A cross member is needed in the welded chassis of a lifting carrier, to hold the lift's gearmotor against its thrust.
- It spans two side webs, 444 mm between inner faces, and stands on the floor plate.
- A 15 mm upright bearer plate is welded over it, 29.5 mm right of the middle. Both are also welded to the floor plate.
- The lift pushes the bearer forward with 6.5 kN, on a line 75 mm above a point 15 mm over the floor plate: 490 N m about a cross axis there.
- Room: 56 mm fore and aft, between a descending motor and the casters' swing, and 35 mm high, below the swinging lift arms.
- It is coated with the chassis. A 10 mm hole in each web, 15 mm over the floor plate, vents its inside.
- Indoor use. One per carrier, 300 a year.

The floor plate takes the 6.5 kN push itself, in its own plane. That is 15 mm below the section's middle, so the arm is 90 mm and the twist 6.5 x 90 = 585 N m. The load left for the cross member is almost pure twist, so the section must be closed. I use a standard hollow section, 50 x 30 x 4 mm in S235, sawn to 444 mm and welded in. Nothing else is machined.

The bearer stands off-centre, so the nearer web takes 57% of the torque, 331 N m. The wall's middle line encloses about 1,175 mm², which gives 331,000 / (2 x 1,175 x 4) = 35 MPa. That ignores any help from the floor plate against the twist. A channel of the same outline and wall would see about 600 MPa and yield.

Laid flat, the section fits the 56 x 35 mm room. Its outer corners have a radius of 7 mm, which the bearer's notch must clear.

CAD program (FreeCAD, mm):

```python
"""Front sill. The origin is its middle, 15 mm over the floor plate; X points forward and Z up."""

import FreeCAD as App
import Part
from FreeCAD import Vector

WEB_Y = 222
SILL_W = 50
SILL_H = 30
SILL_WALL = 4
SILL_R = 7
SILL_SPAN = (-WEB_Y, WEB_Y)


def prism(width, height, y, r):
    """A bar with rounded long edges, centred on the Y axis, from y[0] to y[1]."""
    box = Part.makeBox(width, y[1] - y[0], height, Vector(-width / 2, y[0], -height / 2))
    return box.makeFillet(r, [e for e in box.Edges if e.BoundBox.YLength > 1])


outside = prism(SILL_W, SILL_H, SILL_SPAN, SILL_R)
inside = prism(SILL_W - 2 * SILL_WALL, SILL_H - 2 * SILL_WALL, SILL_SPAN, SILL_R - SILL_WALL)

result = outside.cut(inside)
Part.show(result)
```
